A cutting machine takes in three gases from supply hoses and passes each to a valve above. This part turns the flow from level to upright and carries the valves. Origin on the lid it stands on, under the middle valve; x toward the machine.

- Gases: propane 1 bar at y = 38, oxygen 3 bar at y = 0, oxygen 7 bar at y = -38. They must never mix.
- Inlets: R1/4 taper fittings, level, from the -x side at height 10.
- Outlets: R1/4 taper fittings, upright, at x = 0.
- Fittings screw in about 8.5 mm. Full passage of at least 6 mm.
- Lid, 3 mm thick, over a box with 120 V wiring: M5 x 14 screws from below at x = 0, y = ±19. It ends at x = -16; cable glands start at x = 17.
- Safe with oxygen; outdoor use.
- 150 a year.

Oxygen at 7 bar rules out materials that burn or shed particles. Brass C360 is safe here and cuts cleanly, and one block replaces three elbows and their joints. It is milled from bar, 32 x 104 x 28 mm, and nickel-plated 5 µm against weather, with the threads masked. Oil or chips left in the ways could catch fire in oxygen, so the block is deburred where the drillings meet before plating, and after it cleaned for oxygen service and kept capped until the fittings go in.

Each gas has its own pair of 6.5 mm drillings that meet at a right angle, so there are no cross ways to plug and no path between gases. The six Rp1/4 threads are 11 mm deep, for 8.5 mm of fitting. Under the inlets 3.4 mm of wall remains, ample at 7 bar.

The inlet face stands at x = -21, 5 mm beyond the lid's edge, which gives a spanner room. The other side ends at x = 11, short of the glands.

The M5 threads sit midway between gas ways. Their core holes are blind, 16 mm deep, which takes the 14 mm of thread and leaves 12 mm of brass above. Core holes through to the top would be wrong outdoors: rain would stand in them and could seep past the screws onto the 120 V wiring below. The inlet face has only the three inlets; nothing else fits into it, so any further hole there would be needless work.

The model, in OpenSCAD:

```openscad
// Manifold.

$fn = 96;
eps = 0.01;

M5 = 5;
M5_PITCH = 0.8;
// Rp1/4 ports to ISO 7-1; the fittings seal on their R1/4 taper with oxygen-safe tape
PIPE_D = 13.16;
PIPE_PITCH = 1.337;
PIPE_CORE = 11.45;
PIPE_DEPTH = 11;
PORT_PITCH = 38;
PORT_Z = 10;
MANIFOLD_X = [-21, 11];
MANIFOLD_L = 104;
MANIFOLD_H = 28;
GAS_BORE = 6;
PORTS = [PORT_PITCH, 0, -PORT_PITCH];  // fuel, preheat oxygen, cutting oxygen
MANIFOLD_SCREWS = [[0, -PORT_PITCH / 2], [0, PORT_PITCH / 2]];

// A hole down from z = 0, open at the top.
module drill(d, depth) {
    translate([0, 0, -depth])
        cylinder(d = d, h = depth + eps);
}

// A blind thread, and the deeper hole of its tap drill.
module tap(size, pitch, depth, core_depth) {
    drill(size, depth);
    drill(size - pitch, core_depth);
}

// A pipe thread with its core hole and the gas bore below it.
module port(bore_depth) {
    drill(PIPE_D, PIPE_DEPTH);
    drill(PIPE_CORE, PIPE_DEPTH + 2 * PIPE_PITCH);
    drill(GAS_BORE + 0.5, bore_depth);
}

difference() {
    translate([MANIFOLD_X[0], -MANIFOLD_L / 2, 0])
        cube([MANIFOLD_X[1] - MANIFOLD_X[0], MANIFOLD_L, MANIFOLD_H]);

    for (y = PORTS) {
        // inlet
        translate([MANIFOLD_X[0], y, PORT_Z])
            rotate([0, -90, 0])
                port(3.5 - MANIFOLD_X[0]);

        // outlet
        translate([0, y, MANIFOLD_H])
            port(MANIFOLD_H - PORT_Z);  // deburred where it meets the inlet's drilling, then cleaned for oxygen service
    }

    for (s = MANIFOLD_SCREWS)
        translate([s[0], s[1], 0])
            rotate([180, 0, 0])
                tap(M5, M5_PITCH, 14, 16);  // closed at the top, to keep rain out of the box below
}
```
